- A slide loader's head turns half a turn. Its flat cable, 9.5 x 1, winds round a drum on the head's hub; this fixed part contains the coil.
- Datum: the turning axis at the housing's underside; y rearward, z up.
- Housing: flat underside with M3 threads at x -13 and 0, y 28.
- Hub: drum 22 across from z -1 to -11, then 36 across below that. On one side a flat 8 from the axis cuts both; the cable's inner end folds down it to a clamp.
- Cable: mid-height z -6, 245 long in the coil, 2.8 turns at one end of the swing and 2.3 at the other. It comes from a clip at x -4, y 40 and must enter along the coil's outside.
- The part is fitted from below, over the wound cable.
- Room: a wall at x 22. Outside radius 22, a circuit board passes with its upper face at z -13.4.
- No load but the cable's spring. Indoors; 25 a year.

At 2.3 turns the coil's mean radius is 245 / (2π x 2.3) = 17 mm. A cup of 40.8 mm inside diameter leaves it free; it would touch the wall only at about 2.1 turns. With a 1.2 mm wall the cup is 43.2 mm across and clears the wall at x 22 by 0.4 mm.

The cup is open at the top. Its floor is a narrow ring with a 37.4 mm hole, so it slips up over the 36 mm hub with the cable already wound. The hub's own shoulder supports the rest of the coil, except at the flat: there the cable, standing 9.5 mm high on its edge, bridges a gap of up to 32 mm.

The cable enters through a spout with a 1.8 mm slot, tangent to the cup. It stops at z -9, 4.4 mm above the passing board. Every wall is upright, so a mill could cut it in two set-ups, from above and below; but the 1.2 mm wall and the 1.8 mm slot, 9 mm deep, need thin cutters and light cuts, and 25 a year do not pay for a mould. PA12 printed from powder makes it in one piece, with a 3 mm ear for the two screws.

The model, in FreeCAD:

```python
"""Cable guide. A cup round the hub's drum, open at the top so that it slips over the wound cable."""

import math
import FreeCAD as App
import Part
from FreeCAD import Vector


def polar(radius, angle):
    return radius * math.cos(math.radians(angle)), radius * math.sin(math.radians(angle))


CLEAR = {2: 2.4, 2.5: 2.9, 3: 3.4, 4: 4.5, 5: 5.5, 6: 6.6, 8: 9}
WIND_H = 11
SHROUD_D, SHROUD_WALL, SHROUD_FLOOR, SHROUD_GAP, SHROUD_EAR = 43.2, 1.2, 1.5, 0.7, (3, 33)  # the ear: thickness and rear edge
SPOUT_ANGLE, SPOUT_W, SPOUT_WALL, SPOUT_H, SPOUT = 20, 1.8, 2, 9, (12, 23)  # the cable's way in; it ends above the head's board, which passes under it
SPOUT_R = SHROUD_D / 2 - SHROUD_WALL - SPOUT_W / 2
SHROUD_FIX = [Vector(-13, 28, 0), Vector(0, 28, 0)]
HUB_D = 36


def prism(span, corners):
    """An upright prism through corners (u, v) or (u, v, radius)."""
    points = [Vector(c[0], c[1], span[0]) for c in corners]
    shape = Part.Face(Part.makePolygon(points + points[:1])).extrude(Vector(0, 0, span[1] - span[0]))
    for u, v, *radius in corners:
        if radius:
            middle = Vector(u, v, (span[0] + span[1]) / 2)
            edges = [e for e in shape.Edges if e.CenterOfMass.distanceToPoint(middle) < 1e-4]
            shape = shape.makeFillet(radius[0], edges)
    return shape


def disc(span, d):
    return Part.makeCylinder(d / 2, span[1] - span[0], Vector(0, 0, span[0]))


def drill(shape, points, d, depth):
    """Holes down into the face that looks up."""
    for p in points:
        shape = shape.cut(Part.makeCylinder(d / 2, depth, p, Vector(0, 0, -1)))
    return shape


def spout(off, along):
    """A point of the cable's way into its guide, from where that way touches the wall."""
    (x, y), (u, v) = polar(SPOUT_R + off, SPOUT_ANGLE), polar(along, SPOUT_ANGLE + 90)
    return x + u, y + v


(mouth, end), half, (ear_t, rear) = SPOUT, SPOUT_W / 2, SHROUD_EAR
left, outer = SHROUD_FIX[0].x - 5, half + SPOUT_WALL

part = disc((-WIND_H - SHROUD_FLOOR, 0), SHROUD_D)
part = part.fuse(prism((-ear_t, 0), [(left, 0), spout(0, 0), spout(0, end), (SHROUD_FIX[1].x + 3, rear, 3), (left, rear, 3)])).removeSplitter()
part = part.fuse(prism((-SPOUT_H, 0), [spout(-outer, 0), spout(outer, 0), spout(outer, end), spout(-outer, end)])).removeSplitter()
part = part.cut(disc((-WIND_H, 0), SHROUD_D - 2 * SHROUD_WALL))
part = part.cut(disc((-WIND_H - SHROUD_FLOOR, 0), HUB_D + 2 * SHROUD_GAP))
part = part.cut(prism((-WIND_H, 0), [spout(-2 * outer, 0), spout(half, 0), spout(half, end + 4), spout(-half, end + 4), spout(-half, mouth), spout(-2 * outer, mouth)]))
part = drill(part, SHROUD_FIX, CLEAR[3], ear_t)

result = part.removeSplitter()
Part.show(result)
```
